The wrist of a palletizing arm swings on a fixed cross shaft in the tip of the forearm. Distances are from the forearm's centre plane.

- Forearm tip: a 25 mm bore through 84 mm of aluminium. An M8 set screw enters at the middle and must keep the shaft from turning or creeping out.
- Wrist: one tapered bearing, 25 × 47 × 15, on each side, at 58 to 73 mm. Each is fitted from outside after the shaft is in place.
- Spacers: a loose sleeve on the shaft, 16 mm long, fills the gap between the forearm and each bearing's inner ring.
- Closed caps leave room up to 78.5 mm on each side.
- Load: up to 5 kN across one bearing, because the wrist's tie rod pulls from the side.
- The bearings' play is set through their outer rings.
- 300 are needed each year.

The shaft has to pass through the forearm before the bearings go on, so I keep one diameter over the whole length. The spacers stand in for shoulders and seat the inner rings. It is ground to 24.99 mm, which slides in the 25 mm bore and in both bearings. At 146 mm it ends level with the bearings' outer faces and stays clear of the caps.

The worst bending is where it leaves the forearm. The bearing's middle lies 65.5 − 42 = 23.5 mm further out, so 5 kN gives 118 N m and 77 MPa. Heat-treated 42CrMo4 bar is far stronger than that.

A flat, 14 mm long and 1.5 deep, meets the set screw at the middle. It stops rotation and drift, and any burr that the screw raises stays below the ground surface, so the shaft still comes out. Chamfers of 1 mm lead it in. It is turned over its whole length against a centre.

CAD program (FreeCAD, mm):

```python
"""Wrist shaft, along z from one end at z = 0. The forearm's centre plane lies at z = 73."""

import FreeCAD as App
import Part
from FreeCAD import Vector

TAPER_BORE = 25
TAPER_W = 15
JOURNAL_D = TAPER_BORE - 0.01
WRIST_BEARING_Y = 58  # inner face

WRIST_SHAFT_L, WRIST_FLAT = 2 * (WRIST_BEARING_Y + TAPER_W), (14, 1.5)

shaft = Part.makeCylinder(JOURNAL_D / 2, WRIST_SHAFT_L)
shaft = shaft.makeChamfer(1, [e for e in shaft.Edges if isinstance(e.Curve, Part.Circle)])

flat = Part.makeBox(
    WRIST_FLAT[1] + 1, TAPER_BORE, WRIST_FLAT[0],
    Vector(TAPER_BORE / 2 - WRIST_FLAT[1], -TAPER_BORE / 2, (WRIST_SHAFT_L - WRIST_FLAT[0]) / 2),
)
shaft = shaft.cut(flat)

result = shaft
Part.show(result)
```
